This is the outer half of the right side frame of a 3.5 t crawler. It is welded to an inner half along the top. Datum: floor under the middle roller, x forward, z up, y inward from the wall's outside.
- Five rollers, M14 bolts at z 120, x 0, ±203 and ±406. One may carry 20 kN, half of it here.
- Frame from x -503 to 843, top at z 326. The inner half's fold meets this one at y 65.
- A bearing ear, 136 long, stands on the wall's edge at x 7, z 304.
- Idler: treads 306 across and 94 wide, centred on y 100, axis at z 230. It rises through the frame's top and may move back to x 704.5.
- Belt: inner face at about z 50 below, and 177 to 181 from the idler's axis in front. Its horns reach in to 153 from that axis, and taper from y 42 at their root, 180 from it, to y 45.5 at their tip.
- Grease valve, hexagon 22, at x -45, z 248. Its cover is 150 x 110, with M8 screws at x -8, z 202 and 290.
- Lashing saddles outside at x -343 and 318, z 258: 30 kN each. Behind each, a rib welded across the frame ties this wall to the inner one.
- Mud and rain. 200 a year.

A laser-cut blank of 6 mm S355 with one bend gives wall and part of the roof in one piece, and needs no tooling of its own. The bend has a 14 mm inside radius, and the fold ends at y 65 for the seam.

The lower edge runs at z 96 and drops in a lobe of 32 mm radius round each 15.5 mm bolt hole, so there is metal under the bolt without a deeper wall everywhere. At the front it rises to z 172. Left square, that corner would lie 193 mm from the idler's axis with the idler right back, and the belt would hit it.

From x 574 forward the fold narrows to 38 mm, which leaves 15 mm beside the idler and 5.5 mm beside the belt's horns, which pass the fold's front end, 168 mm from the idler's axis, when the idler is right back. A notch 148 mm long takes the ear, with 6 mm free at each end. The 116 x 62 mm window lets a spanner onto the grease valve, and lies wholly behind its cover.

CAD program (CadQuery, mm):

```python
"""Right outer wall."""

import cadquery as cq

SIDES = (-1, 1)  # the two ways from a middle
FRAME_W, WALL_T = 200, 6
BEND_R = 14  # S355 of this thickness cracks in a sharper bend
FRAME_TOP, FRAME_LOW, FRAME_REAR, FRAME_FRONT = 326, 96, -503, 843
NOSE = ((450, FRAME_LOW), (805, 132), (FRAME_FRONT, 172))
LOBE_R = 32
SEAM_OUT = 35  # two angles welded along the top, since the brake can't close so deep a channel
IDLER_CUT_X, IDLER_CUT_R, LEDGE = 574, 20, 38
CARRIER_X = 7
CARRIER_CUT = 148
EAR_Z = 304
EAR_W = 136
ROLLERS, ROLLER_PITCH, ROLLER_Z = 5, 203, 120
ROLLER_XS = [(k - ROLLERS // 2) * ROLLER_PITCH for k in range(ROLLERS)]
AXLE_HOLE = 15.5
ACCESS_X = -8
ACCESS_Z = 246
ACCESS_SCREW = 44
ACCESS_WINDOW = (116, 62)


def wall_face(top):
    """The upright outline of a frame wall in (x, z), up to the height top, as a block across the frame."""
    rollers = [(x, ROLLER_Z) for x in ROLLER_XS]
    return (
        cq.Workplane("XZ")
        .polyline([(FRAME_REAR, FRAME_LOW), *NOSE, (FRAME_FRONT, top), (FRAME_REAR, top)])
        .close()
        .extrude(FRAME_W, both=True)
        .union(cq.Workplane("XZ").pushPoints(rollers).circle(LOBE_R).extrude(FRAME_W, both=True))
        .cut(cq.Workplane("XZ").pushPoints(rollers).circle(AXLE_HOLE / 2).extrude(FRAME_W, both=True))
    )


def idler_cut():
    """The idler's opening in the frame's top: x along the frame, y from a wall's outside."""
    return (
        cq.Workplane("XY")
        .box(FRAME_FRONT, FRAME_W, 4 * WALL_T, centered=(False, False, True))
        .edges("|Z")
        .fillet(IDLER_CUT_R)
        .translate((IDLER_CUT_X, LEDGE, FRAME_TOP))
    )


carrier_cut = (
    cq.Workplane("XY")
    .box(CARRIER_CUT, 2 * FRAME_W, FRAME_W, centered=(True, True, False))
    .edges("|Y")
    .fillet((CARRIER_CUT - EAR_W) / 2)
    .translate((CARRIER_X, 0, EAR_Z))
)

access_window = (
    cq.Workplane("XY")
    .box(ACCESS_WINDOW[0], 2 * FRAME_W, ACCESS_WINDOW[1])
    .edges("|Y")
    .fillet(15)
    .translate((ACCESS_X, 0, ACCESS_Z))
)

access_screws = (
    cq.Workplane("XZ")
    .pushPoints([(ACCESS_X, ACCESS_Z + way * ACCESS_SCREW) for way in SIDES])
    .circle(9 / 2)
    .extrude(2 * WALL_T, both=True)
)

width = FRAME_W / 2 - SEAM_OUT
bend_out = BEND_R + WALL_T
wall = (
    cq.Workplane("YZ")
    .workplane(offset=FRAME_REAR)
    .moveTo(0, 0)
    .lineTo(WALL_T, 0)
    .lineTo(WALL_T, FRAME_TOP - bend_out)
    .tangentArcPoint((BEND_R, BEND_R))
    .lineTo(width, FRAME_TOP - WALL_T)
    .lineTo(width, FRAME_TOP)
    .lineTo(bend_out, FRAME_TOP)
    .tangentArcPoint((-bend_out, -bend_out))
    .close()
    .extrude(FRAME_FRONT - FRAME_REAR)
    .intersect(wall_face(FRAME_TOP + 1))
    .cut(carrier_cut)
    .cut(access_window)
    .cut(idler_cut())
    .cut(access_screws)
)

result = wall
```
